Outer ring of a self-aligning roller bearing. Datum: the bearing's centre.

- Housing: bore 190 mm H7, shoulder opening at most 176 mm, fillet 2.5 mm. Width 64 mm, +0/-0.2.
- Inside, two rows of barrel rollers touch a sphere of 86.48 mm radius about the datum. Leave 0.02 mm beyond it. Their tracks run from 6.6 to 30.4 mm either side of mid-width.
- The rollers tilt with the shaft by 2 degrees in service. Off the shaft they swing right out, and a hanging roller then sags 0.6 mm beyond the sphere, at worst 0.95. It must find its own way back in.
- Grease enters from the housing at mid-width, at an unknown angle, and must reach both rows.
- Load: 60 kN radial, 5 kN thrust; up to 13.2 kN from one roller.
- Rolling surface at least 60 HRC, up to 120 °C.
- 20,000 a year.

The rollers need one hard spherical raceway of 86.5 mm radius. I choose 100Cr6, forged as a ring, turned from both sides, drilled while soft, hardened in oil and ground. The sphere is an undercut, so it has to be bored.

A groove 8 mm wide and 2 mm deep runs round the outside at mid-width, so the nipple meets it at any angle. Three 5 mm holes lead inward from it. The tracks start 6.6 mm from mid-width, so no roller crosses them, even at 2 degrees of tilt. At that tilt the tracks' outer ends overrun the raceway's edge by almost 3 mm.

Each mouth opens at 20 degrees over the last 1.5 mm, to 163 mm across, and lifts a sagging roller back into the sphere. Its rim lies 1.05 mm beyond the sphere, the roller at the worst sag 0.95 mm. At 15 degrees the rim would lie only 0.91 mm beyond, and miss that roller by 0.04 mm.

Outside corners of 4 mm clear the fillet and leave flat face out to 182 mm for the shoulder.

The part in CadQuery (millimetres):

```python
"""Outer ring."""

from math import radians, sqrt, tan
import cadquery as cq

OUTSIDE = 190
WIDTH = 64
CORNER_R = 4  # clears the housing's 2.5 fillet
WIDTH_BAND = 0.04
SPHERE_R = 86.5
GROOVE_W, GROOVE_DEPTH = 8, 2
OIL_HOLES, OIL_HOLE_D = 3, 5
DIMPLE_D, DIMPLE_AT, DIMPLE_ANGLE = 2.5, 86.5, 18
DIMPLE_DEPTH, DRILL_POINT = 0.3, 118
EDGE = 1.5  # chamfer where a raceway meets a face
LEAD_IN = 20  # degrees, of that chamfer in the outer ring: it lifts a hanging roller into the sphere
FACE = (WIDTH - WIDTH_BAND / 2) / 2
LIP = FACE - EDGE  # where the raceways end


def sphere_r(z):
    return sqrt(SPHERE_R**2 - z**2)


lead_in_r = sphere_r(LIP) + EDGE * tan(radians(LEAD_IN))
ring = (
    cq.Workplane("XZ")
    .moveTo(sphere_r(LIP), LIP)
    .lineTo(lead_in_r, FACE)
    .lineTo(OUTSIDE / 2, FACE)
    .lineTo(OUTSIDE / 2, -FACE)
    .lineTo(lead_in_r, -FACE)
    .lineTo(sphere_r(LIP), -LIP)
    .threePointArc((SPHERE_R, 0), (sphere_r(LIP), LIP))
    .close()
    .revolve(360, (0, 0, 0), (0, 1, 0))
    .edges(cq.selectors.RadiusNthSelector(-1))
    .fillet(CORNER_R)
)

groove = (
    cq.Workplane("XZ", origin=(OUTSIDE / 2, 0, 0))
    .slot2D(GROOVE_W, 2 * GROOVE_DEPTH, 90)
    .revolve(360, (-OUTSIDE / 2, 0, 0), (-OUTSIDE / 2, 1, 0))
)
ring = ring.cut(groove)

oil_hole = cq.Workplane("YZ").circle(OIL_HOLE_D / 2).extrude(OUTSIDE / 2)
for i in range(OIL_HOLES):
    ring = ring.cut(oil_hole.rotate((0, 0, 0), (0, 0, 1), i * 360 / OIL_HOLES))

point = DIMPLE_D / 2 / tan(radians(DRILL_POINT / 2))
dimple = (
    cq.Workplane("XZ")
    .polyline([(0, 0), (DIMPLE_D / 2, 0), (DIMPLE_D / 2, -DIMPLE_DEPTH), (0, -DIMPLE_DEPTH - point)])
    .close()
    .revolve(360, (0, 0, 0), (0, 1, 0))
    .translate((DIMPLE_AT, 0, FACE))
    .rotate((0, 0, 0), (0, 0, 1), DIMPLE_ANGLE)
)

result = ring.cut(dimple)
```
